- Pivot for two small levers on a swinging plastic carrier in a breaker. The same piece should serve both places, twice in each of two poles.
- One lever is a copper contact, 1.9 mm thick; the other is a steel latch, 1.21 mm thick. Both have 2.1 mm holes and must turn freely, but not slip off.
- The carrier's holes are 1.985 mm wide and at least 5.4 mm deep. They begin 0.1 mm beyond the lever.
- Outside the latch, a small torsion spring, 3.6 mm in bore and 1.9 long, needs something to sit on.
- Steady load on the contact's pivot: the contact's spring pushes with 12 N and the fixed contact with 7 N, so 19 N in all.
- Steady load on the latch's pivot: about 28 N. The 19 N acts 11 mm from the carrier's own pivot, and the latch holds against it at 7.5 mm.
- 4,000 operations, indoors, 2,000,000 a year.

A headed pin pressed into the carrier holds each lever from one side. At two million a year it is cold headed from soft steel wire and zinc plated.

The shank is 2 mm thick and 6 mm long. The 19 N acts 1.05 mm from the carrier's face, in the middle of the contact. That makes 20 N mm, or 25 MPa in the steel. The latch's 28 N acts only 0.7 mm from the carrier's face, which comes to the same.

A knurl from 2.5 to 5.5 mm under the head grips the plastic. The contact with its play takes up the first 2.1 mm, so the knurl never touches a turning lever. A plain shank would be only 0.015 mm wider than the carrier's hole, and would lose its grip as the plastic creeps. The knurl is 2.06 mm across its crests when plated: 0.075 mm more than the hole, so it bites into the plastic, and 0.04 mm less than the levers' 2.1 mm holes, so it still passes through them. Its 20 grooves are rolled 0.1 mm deep, which raises the crests and leaves room for the plastic that they push aside. Between the grooves' floors 1.86 mm of steel is left, where 20 N mm makes about 32 MPa, still very little. With the thinner latch the stud just goes deeper into the carrier.

The head is 3.2 mm wide, which overlaps the levers' holes by 0.55 mm all round. It is 1.9 mm high, more than holding a lever needs, because it also carries the latch's spring along nearly its full length, with 0.2 mm of room all round.

The model, in build123d:

```python
"""Stud, with the knurl that holds it in the carrier."""

from build123d import *

PRESS = 0.015
PIN_D = 2
STUD_L, STUD_HEAD, STUD_HEAD_H = 6, 3.2, 1.9
KNURL, KNURL_D, GROOVES, GROOVE_DEPTH = (2.5, 5.5), 2.06, 20, 0.1  # across the plated crests: over the carrier's 1.985 hole, under the levers' 2.1
TUBE_BORE = 4.2
TUBE_SEAT = 4.5
TUBE_Z = (35.6, 53.65)
TUBE_FLOOR = 1.2
PLUNGER_L = 7.6
STROKE = 3.7
CORE_FLANGE = (7, 0.9)
CORE_BORE = 2.5
STRIKER_D = 1.5
PLUNGER_BORE = (2.4, 3)
TRIP_PAD = (-43.5, -42.1)
BOBBIN_Y = -33.7
BOBBIN_L = 14
ARMATURE_D = 4.5
ARMATURE_L = 15
ARMATURE_HEAD = (7.6, 1.3)
ARMATURE_STROKE = 2.6
CONE = 1.5
BOBBIN_BORE = ARMATURE_D + 0.3
FRAME_T = 1.21
FRAME_Y = (BOBBIN_Y - FRAME_T, BOBBIN_Y + BOBBIN_L + FRAME_T + 0.1)
POLE_L = FRAME_Y[1] - TRIP_PAD[0] - ARMATURE_L - ARMATURE_STROKE
PLUNGER_Z = TUBE_Z[0] + TUBE_FLOOR
CORE_Z = PLUNGER_Z + PLUNGER_L + STROKE


def shape(points):
    with BuildSketch(mode=Mode.PRIVATE) as sketch:
        with BuildLine():
            Polyline(points, close=True)
        make_face()
    return sketch.sketch


CORE_L = TUBE_Z[1] - CORE_Z
ROUNDS = {
    "stud": [(0, -STUD_HEAD_H), (STUD_HEAD / 2, -STUD_HEAD_H), (STUD_HEAD / 2, 0), (PIN_D / 2, 0),
             (PIN_D / 2, KNURL[0]), (KNURL_D / 2, KNURL[0]), (KNURL_D / 2, KNURL[1]), (PIN_D / 2, KNURL[1]), (PIN_D / 2, STUD_L - 0.3), (PIN_D / 2 - 0.2, STUD_L), (0, STUD_L)],
    "plunger": [(0, 0), (TUBE_BORE / 2 - 0.1, 0), (TUBE_BORE / 2 - 0.1, PLUNGER_L), (PLUNGER_BORE[0] / 2, PLUNGER_L),
                (PLUNGER_BORE[0] / 2, PLUNGER_L - PLUNGER_BORE[1]), (0, PLUNGER_L - PLUNGER_BORE[1])],
    "core": [(CORE_BORE / 2, 0), (TUBE_BORE / 2, 0), (TUBE_BORE / 2, CORE_L - 3), (TUBE_SEAT / 2 + PRESS, CORE_L - 2.7),
             (TUBE_SEAT / 2 + PRESS, CORE_L), (CORE_FLANGE[0] / 2, CORE_L), (CORE_FLANGE[0] / 2, CORE_L + CORE_FLANGE[1]),
             (STRIKER_D / 2 + 0.1, CORE_L + CORE_FLANGE[1]), (STRIKER_D / 2 + 0.1, CORE_L - 1.4), (CORE_BORE / 2, CORE_L - 1.4)],
    "armature": [(0, -ARMATURE_HEAD[1]), (ARMATURE_HEAD[0] / 2, -ARMATURE_HEAD[1]), (ARMATURE_HEAD[0] / 2, 0), (ARMATURE_D / 2, 0), (ARMATURE_D / 2, ARMATURE_L),
                 (ARMATURE_D / 2 - CONE, ARMATURE_L + CONE), (0, ARMATURE_L + CONE)],
    "trip core": [(0, -1.3), (3.3, -1.3), (3.3, 0), (BOBBIN_BORE / 2 + PRESS, 0), (BOBBIN_BORE / 2 + PRESS, 4), (BOBBIN_BORE / 2 - 0.05, 4.3),
                  (BOBBIN_BORE / 2 - 0.05, POLE_L), (ARMATURE_D / 2, POLE_L), (ARMATURE_D / 2 - CONE, POLE_L - CONE), (0, POLE_L - CONE)],
}
profile = ROUNDS["stud"]
axis = Axis.Z

with BuildPart() as piece:
    with BuildSketch(Plane.XZ):
        add(shape(profile))
    revolve(axis=axis)
    with BuildSketch(Plane.XY.offset(KNURL[0])):  # the knurl's grooves
        with PolarLocations(KNURL_D / 2, GROOVES):
            RegularPolygon(GROOVE_DEPTH, 4)
    extrude(amount=KNURL[1] - KNURL[0], mode=Mode.SUBTRACT)

result = piece.part
```
